A two-legged toy robot has to stand on one foot while the other is lifted. Your piece reaches inward from the foot, along the floor, and props it up.

Datum: the foot's inner face, midway between two 3.5 mm holes. These are 4.4 mm deep and 7 mm apart along the foot, and hold the piece with no other fixing. Toward its middle, from 6.3 mm off the datum, the foot stands 6.2 mm further inward. The floor is 3.8 mm below. The robot's middle plane is 33.9 mm inward; reach at least 10 mm past it.

Allow 1.13 N for the robot's weight. With that over the middle, the tip may carry 0.8 N. From 20 mm inward the other foot's blade passes close above, so stay within 4 mm of the centre line to each side and within 4 mm of the floor.

One design fits both feet. 200,000 a year.

The blade is 47.5 mm long, which puts its tip 13.6 mm past the robot's middle. Its outer part lies 0.1 mm off the floor, so the foot's own contacts stay down and the blade takes load as soon as the robot leans.

It tapers in depth from 3.5 mm near the foot to 1.6 mm at 31.5 mm out, where stress is highest: 0.8 N x 16 mm = 13 N mm on a 5.3 x 1.6 mm section, or about 5.5 MPa. Moulded ABS bears that easily. At 5.4 mm wide and under 3 mm above the floor, it leaves room for the other blade.

At the foot it grows into a hollow block, 11.8 mm wide and 7 mm high, which clears the foot's middle by 0.4 mm. Two hexagon pegs, 4 mm long and 3.65 mm over the corners, bite into the foot's holes and keep it from turning. The piece is symmetric about its centre line, so it serves both feet. Two short prongs stand on the block.

CAD program (CadQuery, mm):

```python
"""Rear blade."""

import math
import cadquery as cq

PITCH = 7
T = 4.4  # thickness of a link
RIM = 1.2
FLOOR = 1.4
DRAFT = 1
CORNER = 0.8
EASE = 0.4
HOLE = 3.5
BITE = 0.15  # by so much a peg's corners are too wide for the foot's hole; they yield before they burst it
SOLE = 3.5
FOOT_END = 39.3
BLADE_AT = 23.9
BLADE_L = 47.5
BLADE_BLOCK = 5.4
FLAT_HOLES, FLAT_TAB, TAB_REACH = (0, 13.3, 19.6), 8.3, 5.3  # the link at the foot's toe: its holes, and the place and reach of the tab that it stands on
TOE_AT = -FOOT_END - FLAT_HOLES[1]
TOE_UP = math.degrees(math.asin((TAB_REACH - SOLE) / (FOOT_END - TOE_AT - FLAT_TAB)))


def box(x0, x1, y0, y1):
    """A rectangle with eased corners."""
    return (
        cq.Sketch()
        .push([((x0 + x1) / 2, (y0 + y1) / 2)])
        .rect(x1 - x0, y1 - y0)
        .reset()
        .vertices()
        .fillet(CORNER)
    )


def drafted(sketch, z0, z1, ease=0):
    """Extrudes a sketch from z0 to z1, narrowing toward z1, where its edge may be rounded."""
    solid = cq.Workplane("XY").placeSketch(sketch).extrude(abs(z1 - z0), taper=DRAFT)
    if ease:
        solid = solid.faces(">Z").edges().fillet(ease)
    if z1 < z0:
        solid = solid.mirror("XY")
    return solid.translate((0, 0, z0))


def plug(y, length, corners=HOLE + BITE, root=0.5):
    """A hexagon peg; its corners bite into a round hole like a knurl."""
    r = corners / 2 + 0.1
    envelope = (
        cq.Workplane("XZ", origin=(0, y, 0))
        .polyline([(-root, 0), (-root, r), (length - 0.6, r), (length, r - 0.45), (length, 0)])
        .close()
        .revolve(360, (0, 0), (1, 0))
    )
    return (
        cq.Workplane(cq.Plane(origin=(-root, y, 0), xDir=(0, 0, 1), normal=(1, 0, 0)))
        .polygon(6, corners)
        .extrude(root + length)
        .intersect(envelope)
    )


depth, half = BLADE_BLOCK, 5.9
sole = 0.1 - SOLE - (FOOT_END - BLADE_AT) * math.tan(math.radians(TOE_UP))

# the blade's plan: a round tip of radius 2, with straight flanks tangent to it
lean = math.atan2(2.7, 12) - math.asin(2 / math.hypot(12, 2.7))
tip_x, tip_y = -BLADE_L + 2 - 2 * math.sin(lean), 2 * math.cos(lean)
plan = (
    cq.Sketch()
    .segment((tip_x, -tip_y), (-BLADE_L + 14, -2.7))
    .segment((0.6 - depth, -2.3))
    .segment((0.6 - depth, 2.3))
    .segment((-BLADE_L + 14, 2.7))
    .segment((tip_x, tip_y))
    .arc((tip_x, tip_y), (-BLADE_L, 0), (tip_x, -tip_y))
    .assemble()
    .vertices(cq.selectors.BoxSelector((-BLADE_L + 10, -5, -1), (0, 5, 1)))
    .fillet(CORNER)
)
side = [
    (-BLADE_L - 1, sole),
    (-BLADE_L + 12, sole),
    (-depth, -SOLE + 0.3),
    (0, -SOLE + 0.3),
    (0, 2.4),
    (-depth, 2.4),
    (-depth - 3.5, 0.2),
    (-BLADE_L + 16, sole + 1.7),
    (-BLADE_L - 1, sole + 1.1),
]
blade = drafted(plan, sole, 3).intersect(
    cq.Workplane("XZ").polyline(side).close().extrude(10, both=True)
)

# the block, drafted both ways from its parting line
block = box(-depth, 0, -half, half)
blade = blade.union(drafted(block, 0, SOLE, ease=EASE)).union(drafted(block, 0, -SOLE))
blade = blade.cut(drafted(box(RIM - depth, -RIM, RIM - half, half - RIM), -SOLE, SOLE - FLOOR))

for y in (-PITCH / 2, PITCH / 2):
    prong = box(-depth / 2 - 1.6, -depth / 2 + 1.6, y - 1.1, y + 1.1)
    blade = blade.union(plug(y, T - 0.4)).union(drafted(prong, SOLE - 0.5, SOLE + 5.2, ease=EASE))

result = blade
```
